- One of two halves that close round the crank of a small two-stroke. Datum: the crank's axis where it meets the split plane.
- Crank webs: 24 mm radius, reaching 14 mm from the split.
- Rod and piston: the big end sweeps a 25.5 mm radius, within 5.5 mm of the split. The 37.9 mm piston comes down to 22 mm above the axis.
- Ball bearing 12 x 28 x 8, from 15 to 23 mm; lip seal 12 x 22 x 5 outside it.
- Cylinder: its base is 30.5 mm above the axis, on a 0.5 mm gasket. A 51.9 mm spigot reaches 3.5 mm further down. M4 screws stand on a 47 mm square.
- Engine plate: 44 mm below the axis, with M5 screws 24 mm to each side and 8 mm from the split.
- Outer covers: four M3 screws on a 38 mm circle, 30 mm from the split. One cover has a 21.9 mm spigot that reaches 1.4 mm into the seal's bore.
- Peak load 2 kN on the bearing, at 11,500 rpm. The case gets hot and must hold crankcase pressure.
- 120 halves a year.

Casting tools would not pay at 120 a year, so each half is milled from 6061 block. The layout is symmetrical from side to side, and one part serves at both ends of the crank.

The bearing seat, seal seat and dowel holes are cut in one set-up with the split face, so that the two seats line up. The bearing seat is 27.985 mm. At 150 °C it opens by about 0.08 mm and the bearing drops in. A step to the 22 mm seal bore stops it moving outward.

The chamber has a 26.5 mm radius and is 14.5 mm deep, close round the webs and the rod's big end to keep crankcase volume small. Four M4 bolts and two 4 mm dowels surround it. The thinnest wall, between chamber and upper bolts, is 2 mm.

The body is 18 mm thick and only the bearing boss and cylinder deck go out to 30 mm, which saves weight.

CAD program (FreeCAD, mm):

```python
"""Crankcase half."""

import math
import FreeCAD as App
import Part
from FreeCAD import Vector

PITCH = {2: 0.4, 2.5: 0.45, 3: 0.5, 4: 0.7, 5: 0.8, 6: 1.0}
CLEAR = {2: 2.4, 2.5: 2.9, 3: 3.4, 4: 4.5, 5: 5.5, 6: 6.6}


def polar(radius, angle):
    return radius * math.cos(math.radians(angle)), radius * math.sin(math.radians(angle))


def circle_of(radius, count, start=0):
    return [polar(radius, start + 360 * k / count) for k in range(count)]


CASE_HALF, CASE_FOOT, CASE_DECK, CASE_BODY, CASE_T, CASE_BOSS, CASE_BAR = 35, -44, 30, 18, 30, 24, 14
CASE_ROOM_R, CASE_ROOM, MAIN_SEAT, SEAL_D, MOUTH_D, MOUTH_FLOOR, SEAT_LEAD = 26.5, 14.5, 23, 22, 52, 18, 0.5
MAIN_D = 27.985  # M6. The two fits take about 0.014 of the C4 bearings' 0.018 to 0.033 of clearance; retaining compound for 175 C holds them when the hot case lets go
CASE_BORES = [(0, 0), (CASE_ROOM_R, 0), (CASE_ROOM_R, CASE_ROOM), (MAIN_D / 2 + SEAT_LEAD, CASE_ROOM), (MAIN_D / 2, CASE_ROOM + SEAT_LEAD), (MAIN_D / 2, MAIN_SEAT),
              (SEAL_D / 2, MAIN_SEAT), (SEAL_D / 2, CASE_T - SEAT_LEAD), (SEAL_D / 2 + SEAT_LEAD, CASE_T), (0, CASE_T)]
CASE_BOLTS, CASE_DOWELS, DOWEL_DEPTH, BOSS_HOLES = [(30.5, 4), (-30.5, 4), (26, -24), (-26, -24)], [(30.5, -10), (-30.5, -10)], 6.5, circle_of(19, 4, 45)
BASE_BOLT, BASE_TAP, FOOT_BOLTS, FOOT_TAP = 23.5, 9.5, (24, 8), 11
X, Y, Z = Vector(1, 0, 0), Vector(0, 1, 0), Vector(0, 0, 1)


def prism(points, height):
    """Extrudes a closed polygon up from z = 0."""
    points = [Vector(x, y, 0) for x, y in points]
    return Part.Face(Part.makePolygon(points + points[:1])).extrude(Z * height)


def turn(profile):
    """Revolves a profile of (radius, z) points about the z axis."""
    points = [Vector(0, r, z) for r, z in profile]
    return Part.Face(Part.makePolygon(points + points[:1])).revolve(Vector(0, 0, 0), Z, 360)


def drill(shape, d, depth, direction, at):
    """Cuts round holes that start at the given points."""
    for point in at:
        shape = shape.cut(Part.makeCylinder(d / 2, depth, point, direction))
    return shape


def tap(shape, d, depth, direction, at):
    """Blind tapped holes: the thread, and the core drilled on for three pitches."""
    shape = drill(shape, d, depth, direction, at)
    return drill(shape, round(d - PITCH[d], 2), depth + 3 * PITCH[d], direction, at)


def level(z, points):
    return [Vector(x, y, z) for x, y in points]


def make_crankcase_half():
    """The split face is z = 0, the cylinder stands at +y."""
    body = prism([(CASE_DECK, CASE_DECK), (-CASE_DECK, CASE_DECK), (-CASE_DECK, CASE_BAR), (-CASE_HALF, 7), (-CASE_HALF, -16), (-31, -26), (-31, CASE_FOOT), (-17, CASE_FOOT), (-17, -30),
                  (17, -30), (17, CASE_FOOT), (31, CASE_FOOT), (31, -26), (CASE_HALF, -16), (CASE_HALF, 7), (CASE_DECK, CASE_BAR)], CASE_BODY)
    body = body.makeFillet(5.5, [e for e in body.Edges if abs(e.CenterOfMass.z - CASE_BODY / 2) < 0.01
                                 and CASE_FOOT + 0.01 < e.CenterOfMass.y < CASE_DECK - 0.01])

    bar = CASE_BAR + 2
    neck = math.sqrt(CASE_BOSS ** 2 - bar ** 2)
    right, left = Vector(neck, bar, CASE_BODY), Vector(-neck, bar, CASE_BODY)
    arc = Part.Arc(left, Vector(0, -CASE_BOSS, CASE_BODY), right).toShape()
    outline = Part.makePolygon([right] + level(CASE_BODY, [(CASE_DECK, bar), (CASE_DECK, CASE_DECK), (-CASE_DECK, CASE_DECK), (-CASE_DECK, bar)]) + [left])
    boss = Part.Face(Part.Wire([arc] + outline.Edges)).extrude(Z * (CASE_T - CASE_BODY))
    boss = boss.makeFillet(3.5, [e for e in boss.Edges if abs(e.CenterOfMass.z - (CASE_BODY + CASE_T) / 2) < 0.01
                                 and abs(e.CenterOfMass.y - bar) < 0.01 and abs(e.CenterOfMass.x) < CASE_BOSS])

    case = body.fuse(boss).removeSplitter()
    case = case.cut(turn(CASE_BORES))  # seats for a 6001 bearing and a 12 x 22 x 5 lip seal
    case = drill(case, MOUTH_D, CASE_DECK - MOUTH_FLOOR, -Y, [Vector(0, CASE_DECK, 0)])
    case = drill(case, CLEAR[4], CASE_BODY, -Z, level(CASE_BODY, CASE_BOLTS))
    case = drill(case, 4, DOWEL_DEPTH, Z, level(0, CASE_DOWELS))
    case = tap(case, 3, 7, -Z, level(CASE_T, BOSS_HOLES))
    case = tap(case, 4, BASE_TAP, -Y, [Vector(x, CASE_DECK, BASE_BOLT) for x in (-BASE_BOLT, BASE_BOLT)])
    case = tap(case, 5, FOOT_TAP, Y, [Vector(x, CASE_FOOT, FOOT_BOLTS[1]) for x in (-FOOT_BOLTS[0], FOOT_BOLTS[0])])
    return case


result = make_crankcase_half()
Part.show(result)
```
